Design the bearing for a hand-dial shaft; two identical ones carry it, so 1,200 a year. The shaft is ground to 9.96 mm. Each bearing sits in a reamed 14 mm hole in steel sheet 1.5 mm thick. Measure from the sheet's face on the thrust side.

At one place a mitre gear's hub, 16 mm across, ends 2.05 mm out from that face and pushes toward it with up to 30 N. At the other a curved spring washer, 16 mm outside, presses with 14 N. The worst sideways load is 140 N, when someone forces the dial against its stop. In normal use the shaft makes 35 slow turns at a time, a few times a day, with a trace of grease. The bearing must not creep out of the thin sheet in either direction.

Slow turns by hand and a trace of grease suit plain phosphor bronze; a ball bearing would gain nothing here. The bush is turned and reamed in one chucking, so that bore and seat run true.

A sheet 1.5 mm thick is too short a bearing for a 10 mm shaft, so the bush brings its own length: 12 mm in all. The pressure is then 140 / (10 × 12) = 1.2 MPa.

The flange is 2 mm thick, which leaves the gear 0.05 mm of play, and 18 mm across, so the 16 mm hub and washer stay within it. It also stops the bush on one side of the sheet. The body is 14.03 mm, a light press in the reamed hole. Since so thin a seat can't be trusted to hold by friction alone, a groove 12 mm in diameter starts 1.55 mm from the flange and takes a retaining clip against the sheet's other face. Both ends of the bore are chamfered to let the shaft in.

The part in CadQuery (millimetres):

```python
"""Bush. Pressed into sheet up to its flange and kept by a clip; guides the dial shaft."""

import cadquery as cq

THICK = 1.5
DIAL_SHAFT_D = 10
BUSH_D, BUSH_L, BUSH_FLANGE, BUSH_FLANGE_T, BUSH_GROOVE = 14, 12, 18, 2, 12
LEAD_IN = 0.4


def revolved(profile):
    """A profile of (radius, z), turned about z."""
    return cq.Workplane("XZ").polyline(profile).close().revolve(360, (0, 0, 0), (0, 1, 0))


def groove(d, z, width):
    return revolved([(d / 2, z), (d, z), (d, z + width), (d / 2, z + width)])


BUSH_FIT, BUSH_NOSE = BUSH_D + 0.03, BUSH_L - BUSH_FLANGE_T
BUSH_CLIP = (THICK + 0.05, 1.35)

bush = revolved([
    (DIAL_SHAFT_D / 2, LEAD_IN - BUSH_FLANGE_T),
    (DIAL_SHAFT_D / 2 + LEAD_IN, -BUSH_FLANGE_T),
    (BUSH_FLANGE / 2, -BUSH_FLANGE_T),
    (BUSH_FLANGE / 2, 0),
    (BUSH_FIT / 2, 0),
    (BUSH_FIT / 2, BUSH_NOSE - 0.5),
    (BUSH_FIT / 2 - 0.5, BUSH_NOSE),
    (DIAL_SHAFT_D / 2 + LEAD_IN, BUSH_NOSE),
    (DIAL_SHAFT_D / 2, BUSH_NOSE - LEAD_IN),
]).cut(groove(BUSH_GROOVE, *BUSH_CLIP))

result = bush
```
